Dirty water is sucked into this tank of a floor-cleaning robot; a blocked hose puts the fan's full 12 kPa of suction on it. The datum is the centre of a 102 mm hole in its shelf (x forward, y left, z up).

- Drain fitting: 36 mm hole at the datum, at the lowest point.
- Two ribs on the shelf carry a floor that rises 4° rearward from x −64.
- A plate at z 382 has an opening from x −208 to 92 and y −130 to 118, whose rubber trims bridge 4 mm.
- A roof plate lies at z 502, with a hand hatch over x −58, y −19; a 240 × 166 mm lid seals there.
- Hoses arrive from behind above the plate, at z 414: air at y −39 (36 mm hole), water at y 28 (32 mm).
- A level sensor's face is at x 91, z 321; at least 22 litres must fit below it.

150 a year.

Suction governs here: 12 kPa on a side wall of 380 × 372 mm, with the head's 292 × 112 mm above it, is 2.1 kN. I mould the tank rotationally in HDPE with a 7 mm wall. Four flutes, 20 mm deep, stiffen the side walls; they stop short of floor and top, so the edges stay whole.

The body is 380 mm long and 240 mm wide. At z 372 it steps in, and a 292 mm long head rises through the plate's opening to z 484. The step gives an upright wall for both hose holes, above the water.

The head ends in a mouth of 220 × 136 mm, wide enough for a hand, with a flat rim for the lid. Up to the sensor, 366 × 226 × 314 mm is 26 litres, about 24.5 after the slope and flutes.

The rear floor follows the ribs at 4°, so sludge runs to a sump 90 mm across and 22 mm deep. Mouth and ports are routed after moulding.

The part in build123d (millimetres):

```python
"""Recovery tank. The origin lies on the shelf's top, 102 mm behind the brief's datum."""

import functools
import math
from build123d import *

SIDES = (1, -1)  # left, right
ABOVE = (0, 0, 1)
BELOW = (0, 0, -1)
BEHIND = (-1, 0, 0)
HATCH_Y = 150
SHELF_T = 4
SHELF_Z = 487
SHELF_TOP = SHELF_Z + SHELF_T
TANK_X = 18
TANK_Y = 131
TANK = (380, 228, 372)
FLUTE_X, FLUTE_R, FLUTE_DEPTH, FLUTE_BLEND = 65, 30, 20, 20
SUMP_X, SUMP_D, SUMP_H, SUMP_HOLE = 120, 90, 22, 36
RECOVERY_W, RECOVERY_R, RECOVERY_EDGE, STEP_X, STEP_R, HEAD_TOP = 240, 12, 10, -84, 8, 975
RECOVERY_WALL = 7
RAMP_X, RAMP_FALL, FLUTE_END = SUMP_X - 64, 4, 58  # the flutes' full depth stops this far below the top, and 10 more above the shelf; their round ends run on
MOUTH_AT, MOUTH, MOUTH_R = (62, -HATCH_Y), (220, 136), 16
INLET_Y = -103
FLOAT_Y = -170
HOSE_BORE = 32
PORT_Z = 905
DOWN = (Align.CENTER, Align.CENTER, Align.MAX)


def facing(origin, z_dir, x_dir=None):
    return Plane(origin, x_dir=x_dir, z_dir=z_dir).location


def outline(corners):
    """A closed sketch through corners (u, v) or (u, v, radius)."""
    area = sum(a[0] * b[1] - a[1] * b[0] for a, b in zip(corners, corners[1:] + corners[:1]))
    with BuildSketch(mode=Mode.PRIVATE) as sketch:
        Polygon(*[c[:2] for c in (corners if area > 0 else corners[::-1])], align=None)
        for u, v, radius in (c for c in corners if len(c) == 3):
            fillet(sketch.vertices().sort_by_distance((u, v, 0))[0], radius)
    return sketch.sketch


def bore(d, depth, places):
    """Holes in the part in hand, down from each place."""
    with Locations(*places):
        Cylinder(d / 2, depth, align=DOWN, mode=Mode.SUBTRACT)


def rounded_box(size, radius, x=0.0, y=0.0):
    return [(x + i * size[0] / 2, y + j * size[1] / 2, radius) for i, j in ((-1, -1), (1, -1), (1, 1), (-1, 1))]


def ramp_rise(x):
    return (RAMP_X - x) * math.tan(math.radians(RAMP_FALL))


def sump_section(inset):
    sump = [(0, inset - SUMP_H), (SUMP_D / 2 - inset, inset - SUMP_H, 10 - inset), (SUMP_D / 2 - inset, inset, 5 + inset), (SUMP_D / 2 + 10, inset),
            (SUMP_D / 2 + 10, inset + 5), (0, inset + 5)]
    return Plane.XZ.shift_origin((SUMP_X - TANK_X, 0, 0)) * outline(sump)


SUMP_AXIS = Axis((SUMP_X - TANK_X, 0, 0), ABOVE)


@functools.cache
def recovery_body(inset):
    """The moulded shape of the tank, or, inset by the wall, the room in it."""
    length, width, shoulder = TANK
    step, top, walls = STEP_X - TANK_X, HEAD_TOP - SHELF_TOP, (width / 2 - inset, width / 2 - RECOVERY_W + inset)
    side = [(-length / 2, ramp_rise(TANK_X - length / 2), RECOVERY_R), (RAMP_X - TANK_X, 0, 200), (length / 2, 0, RECOVERY_R), (length / 2, top, RECOVERY_R),
            (step, top, RECOVERY_R), (step, shoulder, STEP_R), (-length / 2, shoulder, RECOVERY_R)]
    with BuildPart() as body:
        with BuildSketch(Plane.XZ.offset(-walls[0])):
            add(outline(side))
            if inset:
                offset(amount=-inset)
        extrude(amount=walls[0] - walls[1])
        fillet([edge for face in body.faces().filter_by(Plane.XZ) for edge in face.edges()], RECOVERY_EDGE - inset)
        r = FLUTE_R + inset
        for x, high in ((-FLUTE_X, shoulder - FLUTE_END), (FLUTE_X, top - FLUTE_END)):
            flute = [(0, FLUTE_END + 10 - r), (r, FLUTE_END + 10 - r, r - 0.01), (r, high + r, r - 0.01), (0, high + r)]
            for way, wall in zip(SIDES, walls):
                middle = (x, wall + way * (r - FLUTE_DEPTH), 0)
                revolve(Plane(middle, x_dir=(0, way, 0), z_dir=(way, 0, 0)) * outline(flute), Axis(middle, ABOVE), mode=Mode.SUBTRACT)
        fillet([edge for face in body.faces().filter_by(Plane.XZ) for wire in face.inner_wires() for edge in wire.edges()], FLUTE_BLEND - inset)
        revolve(sump_section(inset), SUMP_AXIS)
    return body.part


SUMP_SEAT = facing((SUMP_X - TANK_X, 0, -SUMP_H), BELOW)
MOUTH_OPENING = rounded_box(MOUTH, MOUTH_R, MOUTH_AT[0] - TANK_X, MOUTH_AT[1] + TANK_Y)
TANK_PORTS = [(facing((STEP_X - TANK_X, y + TANK_Y, PORT_Z - SHELF_TOP), BEHIND), d) for y, d in ((FLOAT_Y, SUMP_HOLE), (INLET_Y, HOSE_BORE))]

with BuildPart() as tank:
    add(recovery_body(0))
    add(recovery_body(RECOVERY_WALL), mode=Mode.SUBTRACT)
    extrude(Plane.XY.offset(HEAD_TOP - SHELF_TOP) * outline(MOUTH_OPENING), RECOVERY_WALL + 1, both=True, mode=Mode.SUBTRACT)
    for place, d in TANK_PORTS:
        bore(d, RECOVERY_WALL + 1, [place])
    bore(SUMP_HOLE, RECOVERY_WALL + 1, [SUMP_SEAT])

result = tank.part
```
